- Two ball bearings on one shaft need a fixed distance between their inner rings; this part keeps it and turns with them.
- Datum: upper face of the lower bearing, as height 0. The upper bearing begins at 16.
- Inner rings: 15 mm bore, 19.2 mm outside. The outer rings and bearing shields stand still and must not be touched.
- Shaft: 14.99 mm, with a 0.5 mm chamfer on its nose. It is withdrawn for cleaning and pushed back blind from above, so this part must not drop out of line meanwhile.
- Fixed housing round it: 23.5 mm bore from 0 to 14; above that, a wave spring with a 23 mm bore.
- Clamp load: 3.5 kN along the axis.
- Some damp, up to 130 °C.
- 1,200 a year.

A plain tube would do the clamping, but with the shaft out it could slide sideways and block the way back. I add a collar in the middle, 23 mm across and 2 mm wide. In the 23.5 mm housing it can shift by only 0.25 mm, and the 0.5 mm chamfers on bore and shaft nose absorb that. Being central, it lets the part go in either way up, and it stays below the spring.

The tube is 17.5 mm outside, within the 19.2 mm inner rings, so it never rubs a bearing shield. The bore is 15.1 mm, to pass the shaft freely.

The smallest area is at the chamfered ends: π/4 × (17.5² - 16.1²) = 37 mm². With 3.5 kN that gives 95 MPa, easy for stainless 303, which also turns well and does not rust. It is parted from bar and faced to 16 mm.

The model, in build123d:

```python
"""Spacer."""

from build123d import *

EDGE = 0.3  # edge breaks and lead-ins
BEARING_BORE = 15
BEARING_W = 7
LOWER_BEARING_Z = 2.5
UPPER_BEARING_Z = 25.5
NOSE_CHAMFER = 0.5
SPACER_D, SPACER_PLAY = 17.5, 0.1
COLLAR_D, COLLAR_W = 23, 2  # keeps the spacer near the axis while the shaft is out
SPACER_Z = LOWER_BEARING_Z + BEARING_W
SPACER_L = UPPER_BEARING_Z - SPACER_Z


def half_section(corners):
    """The face that a turned piece is revolved from: corners are (radius, z) or (radius, z, chamfer)."""
    with BuildSketch(Plane.XZ) as section:
        with BuildLine():
            Polyline([c[:2] for c in corners], close=True)
        make_face()
        for r, z, size in (c for c in corners if len(c) == 3):
            chamfer(section.vertices().sort_by_distance((r, z))[0], size)
    return section.sketch


bore, tube, below, above = (BEARING_BORE + SPACER_PLAY) / 2, SPACER_D / 2, (SPACER_L - COLLAR_W) / 2, (SPACER_L + COLLAR_W) / 2
with BuildPart() as spacer:
    revolve(half_section([(bore, 0, NOSE_CHAMFER), (tube, 0), (tube, below), (COLLAR_D / 2, below, EDGE), (COLLAR_D / 2, above, EDGE),
                          (tube, above), (tube, SPACER_L), (bore, SPACER_L, NOSE_CHAMFER)]), Axis.Z)

result = spacer.part
```
